A wheel is needed to drive the rubber track of a 620 kg machine, through grit and water, at up to 430 Nm. The belt is 16 mm thick and runs with its inner face at radius 130 mm; it has a hole every 62 mm, 14 to a turn, each 28 mm along the belt and 24 mm across, between guide lugs that stand 30 mm apart. The wheel sits on a gearbox spigot of 50 mm, 20 mm long, against a flange of 110 mm with six M10 threads on an 84 mm circle, and 10 wheels are needed a year.

The shape is flat, so it can be cut straight from plate. I choose 20 mm wear steel of 450 HB, because grit in the belt's holes grinds the tooth flanks. The outline is laser-cut and the six 11 mm bolt holes are drilled.

At 20 mm the plate leaves 2 mm each side in the belt's holes and 5 mm to each row of lugs. Fourteen teeth reach radius 143.8, so they stay inside the belt's thickness. They taper from about 19 mm at the belt's inner face to 10 mm at the tip, which lets them enter and leave a 28 mm hole freely.

If one tooth takes all 430 Nm, it sees about 3.1 kN. At a lever of 7 mm that bends its root to roughly 18 MPa.

Seven 48 mm holes save weight. They start at radius 64, outside the gearbox flange. The 50.4 mm bore centres on the spigot.

The part in FreeCAD (millimetres):

```python
"""Sprocket."""

import FreeCAD as App
import Part
from FreeCAD import Vector

CLEAR = {3: 3.4, 4: 4.5, 5: 5.5, 6: 6.6, 8: 9, 10: 11, 16: 17.5}
WHEEL_R = 130
TEETH = 14
WHEEL_T = 20
SPROCKET_PCD, SPIGOT_D = 84, 50
bore = SPIGOT_D + 0.4
radius = WHEEL_R - 0.2
teeth = TEETH

Z0 = -WHEEL_T / 2


def polar(shape, count):
    """Copies of shape spread evenly about the Z axis."""
    return [shape.rotated(Vector(0, 0, 0), Vector(0, 0, 1), i * 360 / count) for i in range(count)]


def cylinder(r, x=0):
    """Cylinder through the wheel's thickness, centred at x."""
    return Part.makeCylinder(r, WHEEL_T, Vector(x, 0, Z0))


outline = [(radius - 4, -11), (radius + 14, -5), (radius + 14, 5), (radius - 4, 11)]
points = [Vector(x, y, Z0) for x, y in outline]
tooth = Part.Face(Part.makePolygon(points + points[:1])).extrude(Vector(0, 0, WHEEL_T))
wheel = cylinder(radius).multiFuse(polar(tooth, teeth)).removeSplitter()

holes = polar(cylinder(CLEAR[10] / 2, SPROCKET_PCD / 2), 6)
holes += polar(cylinder(24, 88), 7)
holes.append(cylinder(bore / 2))

result = wheel.cut(Part.makeCompound(holes))
Part.show(result)
```
